This part carries the head or the tail of a toy worm and swings it up and down. Datum: its pivot axis, x toward the pod, y up; depths are from the middle plane, in mm.
- Two levers drive it, one from each side, with 3 mm square keys that reach almost to the middle plane. A flat of the square lies 38 degrees from x. The corners are cut off at 3.7 across, inside the lever's 3.8 shank, and the keys narrow by 0.6 degrees a side toward their tips.
- It hangs between two tower lugs whose inner faces are 5.1 out. Around the pivot there is room for a 6.7 circle at the middle plane, narrowing to 6.5 at the lugs.
- The pod has a 2.2 hole on each side at (33, -2), from 5.0 to 6.45 out, and closes over this part in two halves.
- Swing: 18 degrees, 39 times a minute.
- Worst load: 6 N, acting as if 38 from the pivot, shared by both levers.
- 60,000 a year, the same piece at both ends.

At 38 mm, 6 N makes 228 N mm at the pivot, and the part should still weigh little because the worm has to lift it. Two rails, each 5 mm high and about 1.2 mm thick, do this. Where they leave the hub, 208 N mm on the pair gives about 21 MPa, half of what ABS yields at. A thin floor with a window ties them together.

The hub is 6 mm across and 9.7 mm wide, which leaves 0.25 mm to each lug. Its square hole drives on the keys' flats, and a narrow crush rib on each flat holds the levers in without glue.

At the far end two 2 mm pins stick out to 6.3 mm, to be trapped when the pod closes. The piece is injection moulded across the body, with a slide for the room between the rails. A beaded arch over each rail gives the worm its humped back.

CAD program (CadQuery, mm):

```python
"""Neck."""

import math
import cadquery as cq

WALL = 1.2
CORE_DRAFT = 0.6  # on the body and hub, in the key's hole and between the rails
GRIP = 0.2
RIB_ANGLE, RIB_FLANK = 60, 0.4
LEAD_IN = 0.3
LEVER_SET = 147.5  # from the neck's rails to the lever's pin
NECK_TIP = (33, -2)  # the pod's pin, from the neck's pivot
LUG_D = 6
KEY = 3
KEY_CORNERS = 0.7
KEY_PLAY = 0.04
LEVER_CRANK = 19.5
NECK_HALF, RAIL_HEIGHT, NECK_TIP_D = 4.85, 5, 3.2
ARCH = [(8.5, 1.4), (19.3, 4.3), (28.2, 1.4)]
ARCH_FEET = [(10, 1.8), (27.4, 1.8), (24.6, 3.3), (24, 2), (14.6, 2), (14, 3.3)]
ARCH_DEPTH, ARCH_BEADS = 1.7, 9
RAIL_TAPER, RAIL_BACK = 26.5, [(29.8, 0.1), (27.8, 2.1), (12, 2.1)]
NECK_CHANNEL, NECK_WINDOW, CHANNEL_WIDTH = (3.4, 30.6), (12, 23), 7.25
POD_PIN_D = 2
NECK_PIN_OUT = 6.3


def polar(centre, radius, angle):
    return centre[0] + radius * math.cos(math.radians(angle)), centre[1] + radius * math.sin(math.radians(angle))


KEY_ANGLE = LEVER_SET - 90 - LEVER_CRANK


def level(z):
    return cq.Workplane("XY", origin=(0, 0, z))


def stud(at, d, start, end, taper=CORE_DRAFT):
    """A round boss or hole, d across at the height start and narrowing toward the height end."""
    return level(start).moveTo(*at).circle(d / 2).extrude(end - start, taper=taper)


def peg(at, d, start, end):
    """A straight peg with a lead-in on its tip."""
    way = math.copysign(LEAD_IN, end - start)
    return stud(at, d, start, end - way, 0).union(stud(at, d, end - way, end, 30))


def rib(edge, heading):
    """The section of a narrow crush rib: it yields at about 10 N a millimetre, long before the hub round it would crack."""
    return [edge, *(polar(edge, RIB_FLANK, heading + 180 + side * RIB_ANGLE / 2) for side in (-1, 1))]


def key_section(across, angle=0):
    """The square of a lever's key, with its corners cut off inside the shank."""
    return (
        cq.Sketch()
        .rect(across, across, angle=angle)
        .rect(across + KEY_CORNERS, across + KEY_CORNERS, angle=angle + 45, mode="i")
    )


def make_arch():
    """A beaded arch on its feet."""
    spine = cq.Edge.makeThreePointArc(*(cq.Vector(*p) for p in ARCH))
    half, height = ARCH_DEPTH / 2, WALL + 0.2

    def beside(t, out):
        at, along = spine.positionAt(t), spine.tangentAt(t)
        return at.x - along.y * out, at.y + along.x * out

    plane = level(NECK_HALF - height)
    arch = (
        plane.moveTo(*beside(0, half))
        .threePointArc(beside(0.5, half), beside(1, half))
        .tangentArcPoint(beside(1, -half), relative=False)
        .threePointArc(beside(0.5, -half), beside(0, -half))
        .tangentArcPoint(beside(0, half), relative=False)
        .close()
        .extrude(height)
    )
    beads = (
        level(NECK_HALF - height)
        .pushPoints([beside(k / ARCH_BEADS + 0.02, half + 0.1) for k in range(1, ARCH_BEADS)])
        .circle(0.42)
        .extrude(height)
    )
    feet = level(NECK_HALF - height).polyline(ARCH_FEET).close().extrude(height)
    return arch.cut(beads).union(feet)


def make_neck():
    top, tip_r = RAIL_HEIGHT / 2, NECK_TIP_D / 2
    tip = [polar(NECK_TIP, tip_r, a) for a in (-100, -10, 78)]
    part = (
        cq.Workplane("XY")
        .moveTo(0, top)
        .lineTo(0, -top)
        .lineTo(RAIL_TAPER, -top)
        .lineTo(*tip[0])
        .threePointArc(tip[1], tip[2])
        .lineTo(*RAIL_BACK[0])
        .lineTo(*RAIL_BACK[1])
        .lineTo(*RAIL_BACK[2])
        .close()
        .extrude(NECK_HALF, taper=CORE_DRAFT)
    )
    part = part.union(stud((0, 0), LUG_D, 0, NECK_HALF))
    # A beaded arch over each rail
    part = part.union(make_arch())
    part = part.union(peg(NECK_TIP, POD_PIN_D, NECK_HALF, NECK_PIN_OUT))
    # The key drives on its four flats; a crush rib on each holds it in
    key = level(NECK_HALF).placeSketch(key_section(KEY + KEY_PLAY, KEY_ANGLE)).extrude(-NECK_HALF, taper=CORE_DRAFT)
    part = part.cut(key)
    crush = cq.Workplane("XY").polyline(rib(((KEY - GRIP) / 2, 0), 180)).close().extrude(NECK_HALF)
    for k in range(4):
        part = part.union(crush.rotate((0, 0, 0), (0, 0, 1), KEY_ANGLE + 90 * k))
    part = part.cut(stud((0, 0), KEY + 0.6, NECK_HALF, NECK_HALF - 0.6, 40))
    return part.mirror("XY", union=True).cut(neck_channel())


def neck_channel(reach=6):
    """The room between the neck's rails, which widens upward, and the window in the floor that ties them."""
    floor = WALL - RAIL_HEIGHT / 2
    room = cq.Workplane("XY")
    for (start, end), depth, taper in ((NECK_CHANNEL, floor - reach, -CORE_DRAFT), (NECK_WINDOW, 2 * WALL, CORE_DRAFT)):
        room = room.add(
            cq.Workplane("XZ", origin=((start + end) / 2, floor, 0))
            .rect(end - start, CHANNEL_WIDTH)
            .extrude(depth, taper=taper)
        )
    return room.combine()


result = make_neck()
```
